- Finger piece for a slide switch that lies behind a cover. Indoors, 300 a year.
- Depths count inward from the cover's outer face.
- The cover is 2 mm thick and has a slot 7.2 x 4.6 mm, long in the direction of travel.
- The switch's lever is 2 x 1.5 mm. Its tip lies at 2.3 mm and the switch's body at 7.3 mm. It moves 2 mm, 1 mm to each side of the slot's middle.
- A finger pushes with about 2 N; the cover, not the thin lever, should take any sideways or outward pull.
- It must not fall out at either end of travel, and goes on from behind before the cover is closed.

The lever ends inside the cover, so a finger can't work it directly. This cap sits on the lever and comes out through the slot, 1.5 mm proud.

The body is 4.6 x 4 mm. At each end of travel it keeps 0.3 mm to the slot's end, and the same at its sides, so the cover catches a sideways push after the lever has given about 0.2 mm.

Two toes, 3 mm long, lie behind the cover and keep it in. At full travel the trailing toe still reaches 0.7 mm past the slot's end. The foot is 2.6 mm high and stops 0.3 mm short of the cover, so it slides freely. A socket of 2.2 x 1.7 mm takes the lever's last 2.6 mm, with a small lead-in for blind assembly.

It is too small for sparse filling, so I print it solid in ABS, standing on its foot.

The part in OpenSCAD (millimetres):

```openscad
// Switch slider. Sits on the switch's lever and leads a finger's force into the cover, behind which its two toes keep it.
//
// The foot's inner end lies on z = 0, 4.9 mm deep from the cover's outer face, and z points outward.

$fn = 96;

FIT = 0.2;  // the lever's whole play in its socket, 0.1 a side
LEVER_X = 2;
LEVER_Y = 1.5;
SLIDER_L = 4.6;
SLIDER_W = 4;
SLIDER_H = 6.4;
SLIDER_FOOT = 2.6;
SLIDER_TOE = 3;
TOP_CHAMFER = 0.6;
SOCKET_CHAMFER = 0.3;
eps = 0.01;

// A box centred on the z axis, from z = low up to z = high.
module box(x, y, high, low = 0) {
    translate([-x / 2, -y / 2, low])
        cube([x, y, high - low]);
}

module body() {
    hull() {
        box(SLIDER_L, SLIDER_W, SLIDER_H - TOP_CHAMFER);
        box(SLIDER_L - 2 * TOP_CHAMFER, SLIDER_W - 2 * TOP_CHAMFER, SLIDER_H);
    }
}

module socket() {
    x = LEVER_X + FIT;
    y = LEVER_Y + FIT;

    box(x, y, SLIDER_FOOT, -eps);
    // chamfered mouth
    hull() {
        box(x + 2 * SOCKET_CHAMFER, y + 2 * SOCKET_CHAMFER, 0, -eps);
        box(x, y, SOCKET_CHAMFER, -eps);
    }
}

difference() {
    union() {
        body();
        box(SLIDER_L + 2 * SLIDER_TOE, SLIDER_W, SLIDER_FOOT);
    }
    socket();
}
```
